An upright joins a gantry's foot to its beam and carries one drive. Datum: inner face, mid-plane (y), floor (z), in mm.

- Foot, 19 thick, against the inner face at z 769.5: M8 at y ±25, ±85; 10 mm dowels at ±55.
- Beam seat, on top at z 901: M8 at ±28, ±85; dowels at ±56.
- Drive boss, 96 square, centred at z 678.5, passes through and shifts ±2.5 in height. Four M8 at y ±61, 30 above and below centre.
- Switches M12 x 1: y ±75, z 741. Sensor box M4: ±53, z 845. Chain bracket M6: ±25, z 603.
- Cover stays, under its foot at z 590: M5 at ±52, 8 from the inner face.
- Covers leave y ±115.
- Loads: 800 N down, with the rail 100 inboard; 2500 N of pinion thrust along y, and with it 910 N down, since the pinion's 20 degree teeth push it away from the rack above.
- 400 a year, for both sides.

All the joints lie on one flat plate or its edges, so I mill it from 19 mm 6061-T6 and anodise it. It measures 210 x 311 mm.

The edge joints set the thickness: a 10 mm dowel in the top edge leaves 4.5 mm each side. Stress doesn't. Thrust shears the two webs beside the opening at 2500 / (2 x 49 x 19) = 1.3 MPa.

The rail carries the weight and the pinion's push, 800 + 910 = 1710 N, 100 mm from the joint, giving 171 N m at the foot. Over 9.5 mm to the foot's edge this is 18 kN, or 4.5 kN for each M8.

The opening is 96.3 mm wide, to guide the boss, and 101 mm high, to let it shift. The dowel holes are reamed together with the foot and the beam seat.

The model, in CadQuery:

```python
"""Upright, drawn for the right side. x runs outward from the gantry's middle, so the inner face lies at x 940; y and z are those of the brief."""

import cadquery as cq

UP = (0, 0, 1)
DOWN = (0, 0, -1)
SIDES = (1, -1)

STRAP = 3.04
PLATE = 19.05
PITCH = {5: 0.8, 8: 1.25}  # ISO 261
CLEAR = {8: 9}  # ISO 273
DOWEL_D = 10
DOWEL_L = 24

GUIDE_TOP = 30
MODULE = 1.5
PINION_TEETH = 24
PINION_R = MODULE * PINION_TEETH / 2
RACK = 17
BIG_SENSOR_D = 12
GIRDER_Z = 600
GIRDER_H = 120
GIRDER_TOP = GIRDER_Z + GIRDER_H
SEAT_T = 10
RACK_TOP = 712
Y_RAIL_Z = GIRDER_TOP + SEAT_T
Y_PINION_Z = RACK_TOP - RACK + MODULE - PINION_R
UPRIGHT_X = 940
UPRIGHT_Y = 105
UPRIGHT_Z = 590
FOOT_Z = Y_RAIL_Z + GUIDE_TOP
BEAM_Z = 920
SEAT_Z = BEAM_Z - PLATE
BELL = 96
MESH_PLAY = 5
STAY_Y = 52
BOX_HOLES = 106
GANTRY_BOX_Z = 845

# Through holes, as (y, z)
FOOT_SCREWS = [(y, FOOT_Z + PLATE / 2) for y in (-85, -25, 25, 85)]
FOOT_DOWELS = [(s * 55, FOOT_Z + PLATE / 2) for s in SIDES]
Y_LOCK_SCREWS = [(s * 61, Y_PINION_Z + z) for s in SIDES for z in (-30, 30)]
Y_SENSORS = [(s * 75, 741) for s in SIDES]
GANTRY_BOX_SCREWS = [(s * BOX_HOLES / 2, GANTRY_BOX_Z) for s in SIDES]
TOW_SCREWS = [(s * 25, UPRIGHT_Z + 13) for s in SIDES]

# Blind holes in the top and bottom edges, from where the screw heads bear
SEAT_SCREWS = [(UPRIGHT_X + PLATE / 2, y, BEAM_Z - 9) for y in (-85, -28, 28, 85)]
SEAT_DOWELS = [(UPRIGHT_X + PLATE / 2, s * 56, SEAT_Z) for s in SIDES]
STAY_SCREWS = [(UPRIGHT_X + 8, s * STAY_Y, UPRIGHT_Z - STRAP) for s in SIDES]


def reamed(body, points):
    """Blind dowel holes, with the drilled room for the reamer's lead."""
    r = DOWEL_D / 2
    drill_r = r - 0.1
    ream = DOWEL_L / 2 + 1
    drill = DOWEL_L / 2 + 1.5
    tip = drill + 0.3 * (DOWEL_D - 0.2)
    profile = [(0, 0), (r, 0), (r, -ream), (drill_r, -ream), (drill_r, -drill), (0, -tip)]
    for point in points:
        body = body.cut(
            cq.Workplane("XZ", origin=point).polyline(profile).close().revolve(360, (0, 0, 0), (0, 1, 0))
        )
    return body


def tapped(body, points, way, d, length):
    """The thread, two pitches past the tip, and the drilled room behind it."""
    pitch = PITCH[d]
    depth = length + 2 * pitch
    drill_d = round(d - pitch, 1)
    for point in points:
        plane = cq.Plane(origin=point, normal=way)
        body = body.cut(cq.Workplane(plane).circle(d / 2).extrude(depth))
        body = body.cut(cq.Workplane(plane).circle(drill_d / 2).extrude(depth + 2 * pitch))
    return body


window = (
    cq.Workplane("YZ", origin=(UPRIGHT_X, 0, Y_PINION_Z))
    .rect(BELL + 0.3, BELL + MESH_PLAY)
    .extrude(PLATE)
    .edges("|X")
    .fillet(8)
)

upright = (
    cq.Workplane("YZ", origin=(UPRIGHT_X, 0, 0))
    .pushPoints([(0, (UPRIGHT_Z + SEAT_Z) / 2)])
    .rect(2 * UPRIGHT_Y, SEAT_Z - UPRIGHT_Z)
    .pushPoints(Y_LOCK_SCREWS).circle(8 / 2)
    .pushPoints(FOOT_SCREWS).circle(CLEAR[8] / 2)
    .pushPoints(FOOT_DOWELS).circle(DOWEL_D / 2)
    .pushPoints(Y_SENSORS).circle(BIG_SENSOR_D / 2)  # M12 x 1
    .pushPoints(GANTRY_BOX_SCREWS).circle(4 / 2)
    .pushPoints(TOW_SCREWS).circle(6 / 2)
    .extrude(PLATE)
    .cut(window)
)
upright = tapped(upright, SEAT_SCREWS, DOWN, 8, 25)
upright = tapped(upright, STAY_SCREWS, UP, 5, 12)
upright = reamed(upright, SEAT_DOWELS)

result = upright
```
